- Stands between a pump and the duct above it. It lets water in from all sides and keeps cables, the thinnest 4 mm, away from the propeller.
- It also centres the duct: the 70 mm propeller turns in a 72 mm bore and must never touch.
- Datum: the pump's top face, on its axis. That face is a pilot 82 mm across and 2.5 mm high, above a shoulder 88 mm across.
- The face has four M3 threads, 6.5 mm deep, on a 68 mm circle, starting at 22.5 degrees.
- The duct's tail is 77 mm across. It ends 24 mm above the datum, and is plain for 9.5 mm upward from there. It is lowered in blind, with the robot's cover.
- Flow is about 27 m³/h of sea water.
- Room: 45 mm radius. 200 a year.

Dozens of slots in a thin ring with fits at both ends would need a costly mould. At 200 a year I print it in PA12, which is tough and stands sea water.

- There are 52 slots, 3 mm wide and 24 mm high, so a 4 mm cable can't enter. Together they open 3,740 mm², which lets 27 m³/h through at 2.0 m/s.
- The wall is 2.85 mm thick. Four wider posts, 6 to 7 mm each, stand at the screws and stiffen it.
- The foot's 82.3 mm bore sits on the pilot with 0.15 mm of play a side. The socket's 77.5 mm bore leaves 0.25 mm round the duct. The sum of 0.4 mm stays well inside the propeller's 1 mm.
- A 2.5 mm chamfer at the socket's mouth catches the duct when it comes down unseen.
- Four inner lugs, 3 mm thick, rest on the pump's face and take the screws. The ring's foot clears the shoulder, so only the lugs set its height.

CAD program (CadQuery, mm):

```python
"""Intake screen. Stands on the pump's pilot and takes the duct's tail in its socket, with a post at each of its four lugs; the pump's top face is at z = 4."""

from math import cos, radians, sin
import cadquery as cq

SHELL_WALL = 3
LEDGE_Z = 157
CROWN_Z = 307
DUCT_TAIL_D = 77
DUCT_END = -26
SCREEN_SLOTS, SCREEN_SLOT = 56, 3  # a cage from the pump to the duct; the thinnest lead is 4
SCREEN_PILOT, SCREEN_PILOT_L, SCREEN_SOCKET, SCREEN_SOCKET_L, SCREEN_LEAD_IN, SCREEN_PLAY = 82, 2.5, DUCT_TAIL_D + 0.5, 8.5, 2.5, 0.3  # it centres the duct on the pump
SCREEN_CIRCLE = 68
SCREEN_TURN = 22.5
SCREEN_LUG = 7.5
SCREEN_LUG_T = 3
DECK_Z = LEDGE_Z - SHELL_WALL
BRIDGE_T = 6
BRIDGE_TOP = DECK_Z + BRIDGE_T
CAN_WALL = 5
PUMP_BORE = 78
PUMP_FLANGE = 4
PUMP_CAN_L = 93
PUMP_Z = BRIDGE_TOP + PUMP_CAN_L
CLEAR = {2.5: 2.9, 3: 3.4, 4: 4.5, 5: 5.5}


def circle_of(diameter, count, start=0):
    return [(diameter / 2 * cos(radians(start + 360 * k / count)), diameter / 2 * sin(radians(start + 360 * k / count))) for k in range(count)]


SCREEN_R, SCREEN_MOUTH = PUMP_BORE / 2 + CAN_WALL, CROWN_Z + DUCT_END - PUMP_Z
SCREEN_SCREWS = circle_of(SCREEN_CIRCLE, 4, SCREEN_TURN)

foot, top, bore, socket = PUMP_FLANGE - SCREEN_PILOT_L + SCREEN_PLAY, SCREEN_MOUTH + SCREEN_SOCKET_L, (SCREEN_PILOT + SCREEN_PLAY) / 2, SCREEN_SOCKET / 2
slots = [SCREEN_TURN + 360 * k / SCREEN_SLOTS for k in range(SCREEN_SLOTS) if k % (SCREEN_SLOTS // len(SCREEN_SCREWS))]

ring = (
    cq.Workplane("XZ")
    .polyline([
        (SCREEN_R, foot),
        (SCREEN_R, top),
        (socket + SCREEN_LEAD_IN, top),
        (socket, top - SCREEN_LEAD_IN),
        (socket, SCREEN_MOUTH),
        (bore, SCREEN_MOUTH),
        (bore, foot),
    ])
    .close()
    .revolve(360, (0, 0, 0), (0, 1, 0))
)

cage = (
    cq.Workplane("XY", origin=(0, 0, PUMP_FLANGE))
    .pushPoints([cq.Location((0, 0, 0), (0, 0, 1), angle) * cq.Location((SCREEN_R, 0, 0)) for angle in slots])
    .rect(SCREEN_R / 4, SCREEN_SLOT)
    .extrude(SCREEN_MOUTH - PUMP_FLANGE)
)

lugs = (
    cq.Workplane("XY", origin=(0, 0, PUMP_FLANGE))
    .pushPoints(SCREEN_SCREWS)
    .circle(SCREEN_LUG / 2)
    .extrude(SCREEN_LUG_T)
    .polarArray((bore + 1 + SCREEN_CIRCLE / 2) / 2, SCREEN_TURN, 360, len(SCREEN_SCREWS))
    .rect(bore + 1 - SCREEN_CIRCLE / 2, SCREEN_LUG - 2)
    .extrude(SCREEN_LUG_T)
    .pushPoints(SCREEN_SCREWS)
    .circle(CLEAR[3] / 2)
    .cutBlind(SCREEN_LUG_T)
)

result = ring.cut(cage).union(lugs)
```
